Close the open side of a pocket in which a steel bar spins at 16,500 rpm.
- Datum: the motor shaft's axis, on the pocket's open end face; u to the rear, v up.
- The bar sweeps a radius of 23.8 mm in a pocket of 24.8. Its side lies 1.5 mm below the end face, and the shaft's end 1 mm below.
- End face of the pocket's block (u, v, corner radius): (-13,-31), (-1,-31, 10), (27,-16, 20), (27,22.5, 4), (4,26.5, 20), (-13,26.5). The edge at u = -13 butts against a support. From v = -25.8 to 24.8 the pocket is open at that edge too; the support closes it but for a slot 6 mm wide, the pocket's mouth.
- M2.5 threads, 6 deep: (-8,-28.2) and (22.5,18.5).
- Outside, a drain tube 8 mm in diameter hangs from a cradle and passes the lower thread. Its axis is upright at u = -5.5, and its near side is 8.5 mm from the end face.
- Sample liquid or bleach may splash inside. It should run down to the pocket's mouth and not out at the side.
- The cover comes off for cleaning.
- Number needed: 1,500 a year.

The pocket's rim is narrow, only about 2 mm at the rear, so the cover follows the block's whole outline and seats on the rim at the top, rear and bottom. Across the pocket's opening at the front, only its edge meets the support. Nothing may reach inward, since the shaft's end is 1 mm away; a flat plate meets that without any forming.

I take 2 mm aluminium 5052, laser-cut. With M2.5 x 6 screws it leaves 4 mm of thread engaged. Two 2.9 mm clearance holes match the threads, and no countersinks are needed: the heads end 4.5 mm from the end face, 4 mm short of the drain tube. That is too little for a key on the lower screw, so the cradle and its tube must come out before the cover can be taken off for cleaning. Tumbling takes off the cut burr. The sheet stays bare, so bleach has to be rinsed off it.

There is no gasket. Liquid drains through the mouth, but on its way it wets the joint, and a dry metal joint can weep. At the front, the screws' play of 0.2 mm in their holes can also leave a slit of that width, 51 mm high, beside the support. So the cover goes on with a thin film of silicone grease on the rim and along the front edge, and is pushed against the support before its screws are tightened. The same play lets it come forward and shut the slit, and the grease fills what bare metal leaves open. At first assembly the cover is put on the block before the block meets the support, so its screws stay loose until the block is screwed to the support. The grease must be renewed after each cleaning, or the joint can weep again.

The part in CadQuery (millimetres):

```python
"""Beater cover."""

import cadquery as cq

CLEAR = {2: 2.4, 2.5: 2.9, 3: 3.4, 4: 4.5, 5: 5.5}  # ISO 273 medium
FILM_Y = 141
FIT_Z = 124
FIT_PITCH = 9
RESERVOIRS = [(k - 5.5) * FIT_PITCH for k in range(12)]
FOLD_Z = FIT_Z - 3
station = lambda along, down: (RESERVOIRS[0] + along, FOLD_Z - down)
LYSIS_PORT = station(2, 29)
FIXED_T = 10
FIXED_BACK = FILM_Y + FIXED_T
BEATER = (LYSIS_PORT[0], FIXED_BACK + 13, 84)
MOUNT_BACK = FIXED_BACK - BEATER[1]
MOUNT = [(MOUNT_BACK, -31), (-1, -31, 10), (27, -16, 20), (27, 22.5, 4), (4, 26.5, 20), (MOUNT_BACK, 26.5)]  # corners (u, v, radius) about the shaft
BEATER_COVER_T, BEATER_COVER_SCREWS = 2, [(-8, -28.2), (22.5, 18.5)]


# Fitted with silicone grease on the rim and the front edge, and pushed against the support before the screws are tightened
cover = cq.Workplane("XY").polyline([c[:2] for c in MOUNT]).close().extrude(BEATER_COVER_T)
for u, v, radius in [c for c in MOUNT if len(c) > 2]:
    corner = cq.selectors.NearestToPointSelector((u, v, BEATER_COVER_T / 2))
    cover = cover.edges(corner).fillet(radius)

cover = (
    cover.faces(">Z")
    .workplane(origin=(0, 0, 0))
    .pushPoints(BEATER_COVER_SCREWS)
    .hole(CLEAR[2.5])
)

result = cover
```
